Please design the drive sprocket for a rubber track, 300 a year, two per machine.

The track has steel core bars at 60 mm pitch. Each is 26 long and 16 thick, centred on the pitch line. Between the bars are pockets that end 9.5 outside the pitch line. Guide horns on both sides leave a gap 26 wide.

The shaft is 25 in diameter with an 8 x 7 x 40 parallel key. Measured from the track's centre plane, a spacer ends 20 inboard, and a clamping washer must seat 27 outboard.

A grooved roller runs close by: its axis is 149 from the sprocket's, and its waist is 60 in diameter and 36 wide.

The shaft delivers 180 N·m, 200 at peak, and the track must pull 1,800 N. Stones and slurry get in.

Pull sets the number of teeth. At 180 N·m, 1,800 N needs a pitch radius of 100 or less. Ten teeth give 95.5 and 1,885 N; eleven would give only 1,714 N.

The bars rest on a rim of 87.5 radius, 8 inside the pitch line. The teeth are 22 wide at the pitch line, in a gap of 34, and end at radius 103, 2 short of the pockets' floor. The rim is 22 thick, which leaves 2 to the horns on each side.

Sand casting forms the teeth, so none are cut. The mould parts in the middle plane, with 2° of draft on hub and windows. Four ribbed spokes join rim and hub.

At peak torque the key, which stands 3 out of the shaft, presses with 16 kN on 32 x 3, or 167 MPa. Ductile iron takes that and the knocks from stones. The hub is 47 long, faced and bored, with nearly 7 mm of iron over the corners of the broached keyway.

The part in CadQuery (millimetres):

```python
"""Sprocket."""

from math import cos, pi, radians, sqrt, tan
import cadquery as cq

TRACK_PITCH = 60
CORE_BAR = (26, 16)
SPROCKET_TEETH = 10
SPOKES = 4
PITCH_R = SPROCKET_TEETH * TRACK_PITCH / (2 * pi)
SPROCKET_TIP_R, SPROCKET_RIM_R, SPROCKET_RIM_IN, SPROCKET_T = 103, PITCH_R - CORE_BAR[1] / 2, 70, 22
SPROCKET_HUB_D, SPROCKET_HUB = 48, (-20, 27)
SPOKE_W, SPOKE_T, SPOKE_TURN, WINDOW_CORNER = 22, 12, 25, 12
B6205 = (25, 52, 15)
DRAFT = 2
SHAFT_D = B6205[0]
SHAFT_KEY = (8, 7, 4, 3.3)


def both_ways(half):
    """A section that is the same above and below z = 0, from its upper half."""
    return [(r, -z) for r, z in reversed(half) if z] + half


def half_section(corners):
    """A round piece, from half its section by radius and height."""
    return cq.Workplane("XZ").polyline(corners).close().revolve(360, (0, 0, 0), (0, 1, 0))


def sprocket_blank():
    """The casting, parted in its middle plane."""
    half, lean = SPROCKET_T / 2, tan(radians(DRAFT))
    hub_r, (low, high) = SPROCKET_HUB_D / 2, SPROCKET_HUB

    # web and rim
    corners = both_ways([(SPROCKET_RIM_R, 0), (SPROCKET_RIM_R - 1, half), (SPROCKET_RIM_IN + 2, half),
                         (SPROCKET_RIM_IN - 2, SPOKE_T / 2), (0, SPOKE_T / 2)])
    section = cq.Sketch().polygon(corners + corners[:1]).vertices("not (<X or >X)").fillet(3).reset()
    blank = cq.Workplane("XZ").placeSketch(section).revolve(360, (0, 0, 0), (0, 1, 0))

    # windows between the spokes
    window_r, side = SPROCKET_RIM_IN - 4, SPOKE_W / 2
    reach, middle = sqrt(window_r**2 - side**2), window_r * cos(pi / 4)
    outline = (
        cq.Sketch()
        .segment((side, side), (reach, side))
        .arc((reach, side), (middle, middle), (side, reach))
        .segment((side, reach), (side, side))
        .assemble()
        .vertices()
        .fillet(WINDOW_CORNER)
        .reset()
    )
    window = cq.Workplane("XY").placeSketch(outline).extrude(half, both=True, taper=-DRAFT)
    for k in range(SPOKES):
        blank = blank.cut(window.rotate((0, 0, 0), (0, 0, 1), 360 * k / SPOKES + SPOKE_TURN))

    blank = blank.union(half_section([(0, low), (hub_r + lean * low, low), (hub_r, 0), (hub_r - lean * high, high), (0, high)]))

    # a rib along each spoke
    rib = cq.Workplane("YZ", origin=(hub_r - 8, 0, 0))
    start = hub_r - 8
    for r, t in ((hub_r - 8, 17), (SPROCKET_RIM_IN + 5, half - 1.5)):
        rib = (
            rib.workplane(offset=r - start)
            .polyline([(8, 0), (2.5, t), (-2.5, t), (-8, 0), (-2.5, -t), (2.5, -t)])
            .close()
        )
        start = r
    rib = rib.loft(ruled=True)
    for k in range(SPOKES):
        blank = blank.union(rib.rotate((0, 0, 0), (0, 0, 1), 360 * k / SPOKES + SPOKE_TURN))

    tooth = cq.Workplane("YZ", origin=(SPROCKET_RIM_R - 8, 0, 0))
    start = SPROCKET_RIM_R - 8
    for r, w, t in ((SPROCKET_RIM_R - 8, 16, half - 1), (PITCH_R, 11, half - 2), (SPROCKET_TIP_R, 6, half - 4)):
        tooth = (
            tooth.workplane(offset=r - start)
            .polyline([(w, 0), (w - 1, t), (1 - w, t), (-w, 0), (1 - w, -t), (w - 1, -t)])
            .close()
        )
        start = r
    tooth = tooth.loft(ruled=True)
    for k in range(SPROCKET_TEETH):
        blank = blank.union(tooth.rotate((0, 0, 0), (0, 0, 1), 360 * k / SPROCKET_TEETH))

    # draft on the tips
    return blank.intersect(half_section(both_ways([(SPROCKET_TIP_R - 0.1, 0), (SPROCKET_TIP_R - 2, high + 10), (0, high + 10)])))


SPROCKET_BORE = [(0, SPROCKET_HUB[0]), (SHAFT_D / 2 + 0.8, SPROCKET_HUB[0]), (SHAFT_D / 2, SPROCKET_HUB[0] + 0.8),
                 (SHAFT_D / 2, SPROCKET_HUB[1] - 0.8), (SHAFT_D / 2 + 0.8, SPROCKET_HUB[1]), (0, SPROCKET_HUB[1])]

# The keyway of the hub, toward +x.
keyway = cq.Workplane("XY").box(SHAFT_D / 2 + SHAFT_KEY[3], SHAFT_KEY[0], 2 * SPROCKET_HUB[1], centered=(False, True, True))

result = sprocket_blank().cut(half_section(SPROCKET_BORE)).cut(keyway)
```
